Each pair of 26.2 mm cells in a battery module rests on one of these, which places them on the circuit board and keeps them from rolling or shifting sideways, also in a 150 g transport shock, when a 76 g cell pushes with 112 N. A bead of elastic adhesive bonds each cell to it. From the centre of the pair on the board's top face, the cell axes are 15.8 up and ±13.5 across, and the cells are 65.2 long, with soldered copper starting 26.4 from the centre lengthwise; the board is 2 mm thick, lies on 1.7 mm of case floor that is to be clamped with it, and has a 3.2 mm hole at the centre and 2.2 mm holes at (-24, -24.9) and (24, 24.9). UL 94 V-0 applies, and four go into each of 50,000 modules a year.

At 200,000 a year this is a small moulding in V-0 PC-ABS, shaped so that a two-plate mould opens straight up and down.

Two cross walls, 2.2 mm thick and 9 high, stand 24 mm either side of the centre and are hollowed to the cells with 0.03 mm to spare. Each hollow wraps about 118° of a cell, enough to stop it rolling during assembly, yet the cell still drops in from above. In the shock the hollow alone is not enough: 112 N sideways drives the cell up the hollow's edge, which rises at 59°, with about 68 N. The adhesive has to hold that. Spread over both hollows, 114 mm² per cell, it is 0.6 MPa, so the adhesive must cover them and bear at least 1.5 MPa. Three low rails, 4 mm high, tie the walls together and pass clear of the cells.

Two pegs, 1.8 mm long, enter the diagonal holes and set the position without reaching through the board. A 6 mm boss in the middle takes a 3 x 10 thread-forming screw from below. After floor and board, 6.3 mm of it is left for the boss, which is 7 high and fits under the valley between the cells.

The model, in OpenSCAD:

```openscad
// Cell cradle.

$fn = 96;

RIB_DRAFT = 0.5;
CELL_D = 26.2;
CELL_L = 65.2;
CELL_Y = 13.5;
CELL_Z = 23.3;
CRADLE_W = 52;
CRADLE_H = 9;
CRADLE_WALL = 2.2;
SADDLE_X = 24;
RAIL_H = 4;
PEG_D = 2;
PEG_H = 1.8;
CRADLE_BOSS_H = 7;
PEGS = [for (side = [-1, 1]) [side * SADDLE_X, side * (CRADLE_W - CRADLE_WALL) / 2]];
PILOT = 2.4;
BOSS_D = 6;
BOARD_Z = 5.5;
BOARD_T = 2;
BOARD_TOP = BOARD_Z + BOARD_T;
eps = 0.01;

function slope(height, angle = RIB_DRAFT) = abs(height) * tan(angle);

// Rectangular rib, size at the base, drafted on all four sides
module rib(size, height) {
    inset = 2 * slope(height);
    linear_extrude(height, scale = [1 - inset / size.x, 1 - inset / size.y])
        square(size, center = true);
}

module saddles() {
    for (x = [-SADDLE_X, SADDLE_X])
        translate([x, 0, 0])
            rib([CRADLE_WALL, CRADLE_W], CRADLE_H);
}

module rails() {
    for (y = [PEGS[0].y, 0, PEGS[1].y])
        translate([0, y, 0])
            rib([2 * SADDLE_X, CRADLE_WALL - 0.2], RAIL_H);
}

module boss() {
    cylinder(h = CRADLE_BOSS_H, r1 = BOSS_D / 2 + slope(CRADLE_BOSS_H), r2 = BOSS_D / 2);
}

module pilot() {
    r = (PILOT - 0.1) / 2;
    translate([0, 0, -eps])
        cylinder(
            h = CRADLE_BOSS_H + 2 * eps,
            r1 = r + slope(CRADLE_BOSS_H + eps),
            r2 = r - slope(eps)
        );
}

module pegs() {
    r = (PEG_D - 0.1) / 2;
    for (p = PEGS)
        translate([p.x, p.y, -PEG_H])
            cylinder(h = PEG_H + eps, r1 = r, r2 = r + slope(PEG_H + eps));
}

module cells() {
    for (y = [-CELL_Y, CELL_Y])
        translate([0, y, CELL_Z - BOARD_TOP])
            rotate([0, 90, 0])
                cylinder(h = CELL_L, r = CELL_D / 2 + 0.03, center = true, $fn = 192);
}

difference() {
    union() {
        saddles();
        rails();
        boss();
        pegs();
    }
    pilot();
    cells();
}
```
